Four of these join a drone's polyethylene spray tank to the two tubes that it hangs from, 800 a year in all. The tube is 40 mm square with 9 mm corner radii and runs square to the tank's side; below its axis, at 81, 106 and 131 mm, three bosses with blind M6 threads stand 2 mm proud of the tank's wall, and the tube has an upright way for an M6 screw 7 mm out from the bosses' faces. On two of the four places that way is a slot, along which the part must slide during fitting and in the heat. The worst one carries 1.3 kN in a 2 g landing, wet with fertiliser.

I make it one flat piece, 14 mm thick, whose square eye slips over the tube. The eye is 40.3 mm wide, so the piece slides freely. The tube bears up against a bridge 6.85 mm high above the eye; it touches only with the 22 mm flat between its corners. Carried at the middles of the eye's sides, 46 mm apart, 1.3 kN bends that bridge to about 200 MPa at its screw hole, if its ends give no help. 6061-T6 yields at 240 MPa or more, so the bridge holds, with about a fifth to spare.

An M6 screw goes down through the bridge and the tube into a thread below the eye. It is set with threadlocker and turned only until its head touches: tightened, it would bend the bridge for good and grip the tube, and the piece could no longer slide. The middle of the thickness is 7 mm from the back, in line with the tube's way.

Below, three screws share the load, 0.4 kN each, which is kind to threads set in plastic. They sit in pockets with a 5 mm floor. A fourth pocket only saves weight, and 4 mm ribs stay between them. The tail narrows to a point below the last screw.

Outline, eye and pockets are milled from one side and the back is faced; the cross holes follow in a jig. Anodising resists the fertiliser.

The model, in build123d:

```python
"""Tank strap, drawn lying on its back: y points up and z out from the tank.

The origin is on the tube's axis, in the plane of the bosses' faces. carrier_z and strap_zs are heights on the drone; only their differences count here.
"""

from collections import namedtuple
from math import radians, sin, tan
from build123d import *

Bore = namedtuple("Bore", "at along d depth kind sink", defaults=("through", 0))
PITCH = {3: 0.5, 4: 0.7, 5: 0.8, 6: 1, 8: 1.25, 10: 1.5, 12: 1.75, 36: 2}
Y = Vector(0, 1, 0)
Z = Vector(0, 0, 1)
CUT = Mode.SUBTRACT
carrier_z = 621
carrier_w = 40
carrier_r = 9
strap_t = 14
strap_zs = (540, 515, 490)


def rounded_wire(corners, radii, closed=True):
    """A chain of lines through corners, with a tangent arc at each corner that has a radius."""
    ends = []
    for k, (corner, r) in enumerate(zip(corners, radii)):
        if not r:
            ends.append((corner,))
            continue
        back, on = (corners[k - 1] - corner).normalized(), (corners[(k + 1) % len(corners)] - corner).normalized()
        half = radians(back.get_angle(on)) / 2
        ends.append((corner + back * (r / tan(half)), corner + (back + on).normalized() * (r / sin(half) - r), corner + on * (r / tan(half))))
    edges = []
    for k, end in enumerate(ends):
        if len(end) == 3:
            edges.append(Edge.make_three_point_arc(*end))
        following = ends[(k + 1) % len(ends)][0]
        if (closed or k < len(ends) - 1) and (following - end[-1]).length > 1e-6:
            edges.append(Edge.make_line(end[-1], following))
    return Wire(edges)


def sketch(plane, corners):
    """A face on plane through corners (u, v) or (u, v, radius)."""
    if sum(a[0] * b[1] - b[0] * a[1] for a, b in zip(corners, corners[1:] + corners[:1])) < 0:
        corners = corners[::-1]
    return Face(rounded_wire([plane.from_local_coords((c[0], c[1], 0)) for c in corners], [c[2] if len(c) > 2 else 0 for c in corners]))


def rect(w, h, r=0, u=0, v=0):
    return [(u + a * w / 2, v + b * h / 2, r) for a, b in ((1, 1), (-1, 1), (-1, -1), (1, -1))]


def mirrored_u(corners):
    return corners + [(-c[0], *c[1:]) for c in corners[::-1] if c[0]]


def at_z(z):
    return Plane.XY.offset(z)


def pad(plane, corners, depth, mode=Mode.ADD):
    extrude(sketch(plane, corners), depth, dir=plane.z_dir, mode=mode)


def drill(holes):
    """Cuts machined holes; a blind thread has its tap drill's run-out and point below it."""
    tools = []
    for hole in holes:
        r, way = hole.d / 2, Vector(hole.along)
        profile = [(0, 0), *([(hole.sink / 2, 0), (r, hole.sink / 2 - r)] if hole.sink else [(r, 0)]), (r, hole.depth)]
        if hole.kind == "tap":
            core, floor = round(hole.d - PITCH[hole.d], 1) / 2, hole.depth + 3 * PITCH[hole.d]
            profile += [(core, hole.depth), (core, floor), (0, floor + core * 0.6)]
        else:
            profile.append((0, hole.depth + r * 0.6 * (hole.kind == "blind")))
        across = Plane(hole.at, z_dir=way).x_dir
        tools.append(Solid.revolve(sketch(Plane(hole.at, across, across.cross(way)), profile), 360, Axis(hole.at, way)))
    if tools:
        add(tools, mode=CUT)


strap_floor, strap_head = 5, 27
strap_holes = [*[Bore((0, z - carrier_z, strap_floor), -Z, 6.6, strap_floor) for z in strap_zs],
               Bore((0, strap_head, strap_t / 2), -Y, 6.6, 8), Bore((0, -carrier_w / 2 - 0.15, strap_t / 2), -Y, 6, 15, "tap")]

with BuildPart() as strap:
    pad(Plane.XY, mirrored_u([(0, -176, 4), (20, -146, 6), (20, -40, 10), (26, -28, 10), (26, strap_head, 10)]), strap_t)
    pad(Plane.XY, rect(carrier_w + 0.3, carrier_w + 0.3, carrier_r), strap_t, CUT)
    for k in range(4):
        pad(at_z(strap_floor), rect(32, 21, 5, 0, strap_zs[-1] - carrier_z + 25 * k), strap_t, CUT)
    drill(strap_holes)

result = strap.part
```
